Design the driving axle of a small toy gearbox. All positions run along the axle from the gearbox's mid-plane, in mm.

- Bearings: 2.6 holes in two steel plates, 0.91 thick, with inner faces at ±11. The plates are closed before the wheels go on.
- Gear: fast on the axle, bore 2.42, from +7.2 to +10.8.
- Cam: turns freely, bore 3.2, from -4.5 to +2.2. It needs about 0.2 of float at each end.
- Pawl: fast, bore 2.42, from -10.8 to -4.7. Its inner face also keeps the cam in place.
- Two wheel hubs: fast, bore 1.92, from 12.1 to 18.7 on each side. Both ends of the bore are countersunk, 3.02 across at the mouth and 0.9 deep, and clear a cone on the axle.

The axle is pushed in from the minus side, through the gear. Speed is 155 rpm both ways. At stall it carries 80 N mm, at worst all through one wheel. A pat on the toy puts 11.5 N on each wheel, at 15.4. The bearings get grease once. 50,000 a year.

Every bore has to reach its seat without scraping over another's knurl, so the axle steps down toward both ends: 3 mm in the middle, 2.5 at gear, pawl and bearings, 2 under the wheels. The knurls that grip each piece then pass the other bores freely, and none runs in a bearing.

A collar, 3.8 across, stands from +2.4 to +7.2. The gear stops on one side of it and the cam floats against the other. The step at -4.7 is a cone of 29° a side, which the pawl's bore could climb, so it is no sure stop. The pawl is pressed on with a sleeve 7.9 mm deep, which bottoms on the axle's end and leaves the pawl's inner face at -4.7. That leaves the cam 7.1 mm for its 6.7.

I head it from 3 mm C10C wire, which forms collar and steps without chips, then case-harden it for the punched bearings.

The thin ends decide the strength. All 80 N mm through one wheel gives 16 x 80/(π x 2³) = 51 MPa in shear. The pat acts 2.5 mm outside the last step: 29 N mm, or 37 MPa in bending. Both are low. The overall length is 37.4 mm.

The model, in CadQuery:

```python
"""Axle. Stepped down to both ends, and knurled under the wheels, the gear and the pawl; the cam runs on its thick middle, against the collar. The knurls aren't drawn."""

import cadquery as cq

HEAVY = 0.91                      # strip for what takes the knocks on the wheels
WHEEL_WIDE = 5
WHEEL_Y = 15.4
HUB_BOSS = 0.8
SHAFT = 2
JOURNAL = 2.5
AXLE_D = 3
AXLE_COLLAR = 3.8
AXLE_CONE = 0.9
AXLE_END = WHEEL_Y + WHEEL_WIDE / 2 + HUB_BOSS
PLATE_GAP = 11
END_FLOAT = 0.2


def turned(*corners):
    """A round solid from the corners (r, z) of its half section."""
    return cq.Workplane("XZ").polyline(corners).close().revolve(360, (0, 0, 0), (0, 1, 0))


PLATE_OUT = PLATE_GAP + HEAVY
CAM_FACE = 2.2
GEAR_SHOULDER = 7.2
CUP_FLOOR = -4.5
PAWL_FACE = CUP_FLOOR - END_FLOAT


def axle_end(side, journal):
    """From a journal's outer end to the axle's: a cone, and the wheel's seat, whose knurl passes every other bore freely."""
    r, step = SHAFT / 2, PLATE_OUT + 0.1
    return [(radius, side * y) for radius, y in ((journal / 2, step), (r, step + AXLE_CONE), (r, AXLE_END - 0.3), (r - 0.2, AXLE_END), (0, AXLE_END))][::side]


def axle_section():
    r, collar, face = JOURNAL / 2, AXLE_COLLAR / 2, CAM_FACE + END_FLOAT
    return [*axle_end(-1, JOURNAL), (r, PAWL_FACE), (AXLE_D / 2, PAWL_FACE + AXLE_CONE / 2), (AXLE_D / 2, face), (collar, face),
            (collar, GEAR_SHOULDER - 0.3), (collar - 0.2, GEAR_SHOULDER), (r, GEAR_SHOULDER), *axle_end(1, JOURNAL)]


result = turned(*axle_section())
```
